- Underside of the right outer wing panel of an unmanned aircraft, glued to ribs, to a spruce strip in the trailing edge inboard of the aileron, and to 3 mm plywood strips inside the leading edge and ahead of the aileron. With the upper skin it keeps the wing from twisting.
- Datum: x outboard from the aircraft's middle, u aft from the leading edge, in mm.
- The panel runs from its root at x 420.4 to an end rib at x 1597.
- Outer line from the trailing edge at u 405: flat for 360, a 100 radius through 15°, 9 straight, then a 13 radius up to the leading edge, where the upper skin starts.
- From x 1003 outward an aileron takes up the rear. Its nose has a 13.5 radius about a hinge line at u 318, w 13.5 above the underside, and turns ±20°.
- A servo cover, 56 x 72 with 4 mm corners, lies flush in this skin, centred at x 1277, u 218.
- Painted, outdoors. 60 a year.

The panel is 1177 mm long and must stay light, so the skin is 0.8 mm birch aircraft plywood. It curves only round the nose. A laser cuts the flat blank with its cut-outs, and steam lets it bend over a form to the 13 mm radius.

Ahead of the aileron the skin stops at u 309.5, which is 8.5 mm before the hinge line. Its edge is then 15.3 mm from the hinge, so the round nose turns past with 1.8 mm to spare. Inboard of x 1003 the skin runs on to the trailing edge.

The opening for the servo cover is 56.6 x 72.6 mm, which leaves 0.3 mm all round. The cover can be lifted out for service and still lies flush. It is the only hole, so the rest of the skin stays whole against twist.

The part in CadQuery (millimetres):

```python
"""Right lower skin. x runs toward the aircraft's left tip, so outboard is -x here; y is u, and z is up from the underside. The leading edge itself lies at y 0.8."""

import math
import cadquery as cq

SKIN = 0.8  # birch aircraft plywood
PLY_3 = 3
SEAM = 0.4  # gap between parts that come apart
CHORD = 405
CENTRE_HALF = 420  # joint between centre wing and outer panels
PANEL_END = 1597
WING_SECTION = ((CHORD, 0), 180, ((360, 100, 15), (9, 13, 109), (5, 45, 39), (18.5, 220, 20), (19, 620, 13), (129.1, 0, 0)))
TIP_X = PANEL_END + PLY_3
AILERON_X, AILERON_HALF, AILERON_U = 1300, 296, 318
END_GAP = 1
SHROUD_GAP = 8.5  # a fixed skin ends this far ahead of where it would touch the round nose
SERVO_L = 40.4
SERVO_OFFSET = 10.1
LINK = {"aileron": 110, "elevator": 80, "rudder": 62, "steering": 62, "throttle": 130}  # servo shaft to hinge
COVER_X = (-51, 5)
COVER_HALF = 36


def sin(degrees):
    return math.sin(math.radians(degrees))


def cos(degrees):
    return math.cos(math.radians(degrees))


def block(x0, x1, y0, y1, z0, z1):
    """A box between these limits."""
    return cq.Workplane("XY").box(x1 - x0, y1 - y0, z1 - z0, centered=False).translate((x0, y0, z0))


def inward(point, heading, distance):
    """The point moved square to the heading, toward the section's inside."""
    return point[0] + distance * sin(heading), point[1] - distance * cos(heading)


def trace(section, inset=0.0):
    """The points of each straight and arc of a section, inset toward its inside."""
    here, heading, runs = section
    out = []
    for straight, radius, turn in runs:
        there = (here[0] + straight * cos(heading), here[1] + straight * sin(heading))
        out.append([inward(here, heading, inset), inward(there, heading, inset)])
        here = there
        if turn:
            centre = inward(here, heading, radius)
            out.append([inward(centre, heading - turn * k / 2, inset - radius) for k in range(3)])
            heading -= turn
            here = inward(centre, heading, -radius)
    return out


def sheet_profile(plane, section, thickness):
    """A sheet of that thickness which follows the section on its inside."""
    outer, inner = trace(section), trace(section, thickness)
    end = [outer[-1][-1], inner[-1][-1]]
    profile = plane.moveTo(*outer[0][0])
    for run in [*outer, end, *(points[::-1] for points in reversed(inner))]:
        profile = profile.lineTo(*run[1]) if len(run) == 2 else profile.threePointArc(run[1], run[2])
    return profile.close()


SHROUD_U = AILERON_U - SHROUD_GAP  # lower
NOSE_TURN = 90 - WING_SECTION[2][0][2]  # of the nose's arc, up to the leading edge, where the two skins meet
LOWER_SKIN = (*WING_SECTION[:2], (WING_SECTION[2][0], (*WING_SECTION[2][1][:2], NOSE_TURN)))


def cover_opening(x, hinge_u, link):
    """Limits of a servo cover's opening in a skin, for a push rod at x."""
    middle = hinge_u - link + SERVO_L / 2 - SERVO_OFFSET
    return x + COVER_X[0] - 0.3, x + COVER_X[1] + 0.3, middle - COVER_HALF - 0.3, middle + COVER_HALF + 0.3


BAY_X = AILERON_X - AILERON_HALF - END_GAP  # the aileron's bay begins here


def panel_skin(section, shroud_u):
    root = cq.Workplane("YZ").workplane(offset=CENTRE_HALF + SEAM)
    skin = sheet_profile(root, section, SKIN).extrude(PANEL_END - CENTRE_HALF - SEAM)
    return skin.cut(block(BAY_X, TIP_X, shroud_u, CHORD + 5, -5, 60))


def make_left_lower_skin():
    opening = block(*cover_opening(AILERON_X, AILERON_U, LINK["aileron"]), -5, 5).edges("|Z").fillet(4)
    return panel_skin(LOWER_SKIN, SHROUD_U).cut(opening)


result = make_left_lower_skin().mirror("YZ")
```
